On each upper door of a delivery robot, one piece joins the leaf's top to the two swinging links that carry it, so 6,000 are needed a year. With the datum midway between the two 4.95 mm link pins, on top of the bushes where the piece rests, the pins stand upright 62 mm apart across the robot, and the leaf offers an upright face 15.5 mm ahead with holes for three 3.5 mm tapping screws: two 23 mm down and 12 mm to each side, one 40 mm down in the middle. The leaf weighs about 0.5 kg and can be shoved with 30 N, its gaps are set at assembly by shifting it up to half a millimetre, any slop at the pins shows at its edge, and a notch in its inner panel leaves 44 mm to each side and 55 mm below.

One flat face on the bushes and one on the leaf make an angle, so I cut it from 2 mm S355 and bend it once. It is 80 mm wide, enough to hold both pins.

A 30 N shove at the lowest screw has about 41 mm of lever. At the pin holes 70 mm of width is left: 30 × 41 / (70 × 2² / 6) = 26 MPa, far below the 355 MPa yield.

The pin holes decide how straight the leaf hangs. Their edges lie about 9 mm from the bend, so bending does not pull them oval, and they are reamed to 5 mm after zinc plating, when nothing can change them any more. The screw holes are the opposite: 4.5 mm for 3.5 mm screws, which gives the half millimetre each way for setting the gaps. The free corners are rounded to 6 mm.

The part in build123d (millimetres):

```python
"""Upper top hanger."""

import math
from build123d import *

CLEAR = {3: 3.4, 4: 4.5, 5: 5.5, 6: 6.6, 12: 12.5}  # clearance holes
SHAFT = (-112, 188)
LINK = 114
LINK_SHUT = 247
FOLLOWER_OFFSET = 62
PIN_D = 5
HANGER_T, HANGER_X = 2, ((-238, -222), (-214, -172))  # where bottom and top hanger meet the door, by tier
HANGER_W, HANGER_H, HANGER_HOLES = (40, 80), 48, ((-12, 25), (12, 25), (0, 42))  # each screw: its place across, and its distance from the level leg's outer face


def polar(centre, radius, degrees):
    return (centre[0] + radius * math.cos(math.radians(degrees)), centre[1] + radius * math.sin(math.radians(degrees)))


ARM_PIN = polar(SHAFT, LINK, LINK_SHUT)
X = Vector(1, 0, 0)
Z = Vector(0, 0, 1)


def peg(point, way, d, length, draft=0):
    """A boss, cup or hole that is d across at point and widens along way."""
    plane = Plane(point, z_dir=way)
    if draft:
        return Solid.make_cone(d / 2, d / 2 + length * math.tan(math.radians(draft)), length, plane)
    return Solid.make_cylinder(d / 2, length, plane)


def folded(points, thickness, radius):
    """The section of a bent strip whose middle runs through points."""
    line = [Vector(p) for p in points]
    normals = [(b - a).normalized().cross(Z) for a, b in zip(line, line[1:])]
    mitres = [(n + m) / (1 + n.dot(m)) * thickness / 2 for n, m in zip(normals[:1] + normals, normals + normals[-1:])]
    with BuildSketch() as section:
        Polygon(*(p + m for p, m in zip(line, mitres)), *(p - m for p, m in zip(line[::-1], mitres[::-1])), align=None)
        for k in range(1, len(line) - 1):
            turn = math.copysign(1, normals[k - 1].cross(normals[k]).Z)
            for side, r in ((turn, radius + thickness), (-turn, radius)):
                fillet(section.vertices().sort_by_distance(line[k] + mitres[k] * side)[0], r)
    return section.sketch


tier = 1
top = 1

x, t, way = HANGER_X[tier][top] - ARM_PIN[0], HANGER_T, -1 if top else 1
with BuildPart() as angle:
    with BuildSketch(Plane.XZ):
        add(folded([(9, t / 2), (x + t / 2, t / 2), (x + t / 2, t / 2 + way * HANGER_H)], t, t))
    extrude(amount=HANGER_W[top] / 2, both=True)
    fillet(angle.edges().filter_by(Axis.Z).group_by(Axis.X)[-1], 6)
    fillet(angle.edges().filter_by(Axis.X).group_by(Axis.Z)[top - 1], 6)
    with GridLocations(1, FOLLOWER_OFFSET, 1, 1 + top):
        Hole(PIN_D / 2)  # H7
    add([peg((x, y, t - z if top else z), X, CLEAR[4], t) for y, z in HANGER_HOLES], mode=Mode.SUBTRACT)  # wide, to set the door's gaps

result = angle.part
```
